One axle carries both rear wheels of a 63 kg unmanned aircraft, one on each side of a single upright leg. All positions are from the leg's centre, the same to left and right.

- The leg is a 28 mm tube with a 16 mm cross hole; the axle is fixed in it.
- Each wheel's middle plane is at 60 mm. Its two bearings have 12 mm bores, and their inner rings, with a sleeve between them, form a stack from 36 to 76 mm. The stack must be clamped endwise and must come off for a tyre change.
- Nothing may stand out beyond 105 mm.

A hard landing puts 711 N on the pair. On uneven ground one wheel may take all of it. The wheels roll freely at walking pace, on dry pavement. Six a year.

The worst case is one wheel taking all 711 N. At the leg's wall that gives 711 × 46 mm = 33 N m, or 81 MPa in the 16 mm body. Where the axle steps down to 12 mm, it is 711 × 24 mm = 17 N m, or 100 MPa. 7075-T6 yields near 500 MPa, so the axle can be solid aluminium, turned and threaded at both ends.

The 16 mm body runs to 36 mm on each side, and its shoulders stop the inner rings. Each 12 mm seat ends at 75 mm, 1 mm short of the stack, so that a washer presses on the ring and not on the axle.

A relief of 6 mm diameter lets the thread run out. An M8 thread of 14 mm then takes a heavy washer and a locknut. The ends lie at 91.5 mm, inside the limit, and each wheel comes off with one nut.

CAD program (CadQuery, mm):

```python
"""Rear axle."""

import cadquery as cq

REAR_TRACK = 120
LEAD_IN = 0.5  # chamfer on seats and spigots
RIM_W = 48
WHEEL_BEARING, WHEEL_SEAT, AXLE_BODY = (12, 28, 8), 40, 16  # 6001


def wheel_seat(track):
    """An axle's steps under a wheel: bearing seat, relief, M8."""
    start = (track - RIM_W) / 2
    seat = (
        cq.Workplane("XY", origin=(0, 0, start))
        .circle(WHEEL_BEARING[0] / 2)
        .extrude(WHEEL_SEAT - 1)
        .faces(">Z")
        .edges()
        .chamfer(LEAD_IN)
    )
    relief = cq.Workplane("XY", origin=(0, 0, start + WHEEL_SEAT - 1)).circle(6 / 2).extrude(2.5)
    thread = (
        cq.Workplane("XY", origin=(0, 0, start + WHEEL_SEAT + 1.5))
        .circle(8 / 2)
        .extrude(14)
        .edges("%CIRCLE")
        .chamfer(LEAD_IN)
    )
    return seat.union(relief).union(thread)


body = (
    cq.Workplane("XY")
    .circle(AXLE_BODY / 2)
    .extrude((REAR_TRACK - RIM_W) / 2, both=True)
    .faces("<Z or >Z")
    .edges()
    .chamfer(LEAD_IN)
)
axle_end = wheel_seat(REAR_TRACK)

result = body.union(axle_end).union(axle_end.mirror("XY"))
```
